Control panel for the sloping desk of a driverless truck, used by technicians and by anyone who must stop it. Datum: the panel's middle; u right, v up the slope.
- It lies in a recess of the plastic hood, 430 x 270 mm, with rounded foot and corners
- The hood is open below it, 336 mm wide and 207 mm along the slope; M4 screws hold at u ±180, v ±113
- Service display: frame 250 x 200 mm, body 216 x 156 mm, centred at (−45, 0), sealed by its own gasket
- Emergency stop with a 40 mm head at (135, −22), key switch at (135, 45), two buttons at (148, −74) and (110, −74); all are 22 mm units
- The stop button gets struck with the palm
- 150 a year

All that the desk needs is a flat, stiff sheet with accurate holes. I cut it by laser from 2 mm aluminium 5052 and powder coat it. The sheet is thin enough for the control units' nuts and stiff enough for a struck button, which sits only 33 mm from the hood's edge of support.

At 380 x 250 mm with 4 mm corners, the panel stays clear of the recess's rounded foot and still rests on plastic all round the opening. The four 4.5 mm screw holes lie on that border.

The display's opening is 220 x 160 mm. That gives its body 2 mm on each side and leaves the frame at least 15 mm of sheet for its gasket. The control units get 22.3 mm holes. All contours come from one cut, so a different set of buttons needs only a new cutting file.

The model, in build123d:

```python
"""Desk panel."""

from functools import cache
from build123d import *

def corners(du, dv, u=0, v=0):
    """The corners of a rectangular hole pattern; two holes if one pitch is 0."""
    return sorted({(u + a * du / 2, v + b * dv / 2) for a in (-1, 1) for b in (-1, 1)})


CLEAR = {3: 3.4, 4: 4.5, 5: 5.5, 6: 6.6, 8: 9, 10: 11, 12: 13.5, 14: 15.5, 16: 17.5, 20: 22}
PANEL_W, PANEL_L, PANEL_T = 380, 250, 2
PANEL_SCREWS = corners(360, 226)
DISPLAY_AT, DISPLAY_W, DISPLAY_L = (-45, 0), 250, 200
DESK_STOP, DESK_KEY, DESK_BUTTONS = (135, -22), (135, 45), ((148, -74), (110, -74))


def holes(d, points):
    with Locations(*points):
        Circle(d / 2, mode=Mode.SUBTRACT)


@cache
def make_desk_panel():
    with BuildPart() as panel:
        with BuildSketch():
            RectangleRounded(PANEL_W, PANEL_L, 4)
            with Locations(DISPLAY_AT):
                RectangleRounded(DISPLAY_W - 30, DISPLAY_L - 40, 3, mode=Mode.SUBTRACT)
            holes(22.3, [DESK_STOP, DESK_KEY, *DESK_BUTTONS])  # 22 mm control units, IEC 60947-5-1
            holes(CLEAR[4], PANEL_SCREWS)
        extrude(amount=PANEL_T)
    return panel.part


result = make_desk_panel()
```
